Behind the suction mouth of a robot vacuum cleaner a flexible wiper has to stop air from rushing in at the back and to hold fine dust near the mouth. Heights are from the floor. The nozzle plate lies between 7 and 9 mm, with the robot's flat belly on top. It has a seat 96.4 x 4.4 mm, 1 mm deep and open upward, and a slot 1.4 mm wide through the rest. The slot's middle is 6 mm behind the mouth's rear edge, and the mouth is 75 mm wide. Round the mouth a rim stands down to 5.5 mm; its rear face is 4.4 mm ahead of the slot's middle. The wiper must fold under a 5 mm floor strip in both directions, many times, must not brake the robot on hard floors, and meets dust, hair and damp. The plan is 100,000 a year.

Folding often and springing back calls for silicone, which keeps its shape in damp and dust. The section is constant, so it is extruded as a T and cut to length; no mould is needed.

The T's foot is 4 mm wide and 1 mm thick and fills the seat's depth. Once the belly lies on the plate it cannot lift out, and no glue is needed. The blade is 1.2 mm thick, with 0.1 mm free on each side in the slot.

Below the plate 6.4 mm of blade is free to bend. It ends 0.6 mm above the floor: it does not rub on a hard floor, yet leaves only a thin gap for air from behind. At 96 mm long it reaches 10.5 mm past the mouth on each side, so air cannot take a short way round its ends.

With the slot 6 mm behind the mouth, the blade folds under a 5 mm strip only when the robot drives forward: it then lies in the 2 mm between plate and strip. When the robot backs over the strip, the blade folds forward and reaches about 6 mm from the slot's middle, but the mouth's rim is only 4.4 mm away and leaves 0.5 mm above the strip for a blade 1.2 mm thick, so it jams. The nozzle's designer is therefore asked to move slot and seat 3 mm back, to 9 mm behind the mouth, and the plate's rear edge with them; the rim is then 7.4 mm away and the blade folds clear of it, with about 1.4 mm to spare. Slot and seat keep their sizes and heights, so the wiper drawn here fits them. The model holds only the wiper, and the nozzle is not yet changed: until it is, the wiper does not fold when the robot backs over a strip, so the move must come before the nozzle is made.

The model, in build123d:

```python
"""Scraper."""

from build123d import *

BELLY = 9
SCRAPER_L = 96


def polygon(points, radius=0):
    """A third number in a point is the radius of that corner."""
    with BuildSketch() as sketch:
        Polygon(*[point[:2] for point in points], align=None)
        for x, y, corner in [point for point in points if len(point) == 3]:
            fillet(sketch.vertices().sort_by_distance((x, y, 0))[0], corner)
        if radius:
            fillet(sketch.vertices(), radius)
    return sketch.face()


SCRAPER_SECTION = [(-2, BELLY), (-2, BELLY - 1), (-0.6, BELLY - 1), (-0.6, 0.6), (0.6, 0.6), (0.6, BELLY - 1), (2, BELLY - 1), (2, BELLY)]

with BuildPart() as scraper:
    extrude(Plane.YZ * polygon(SCRAPER_SECTION), SCRAPER_L / 2, both=True)

result = scraper.part
```
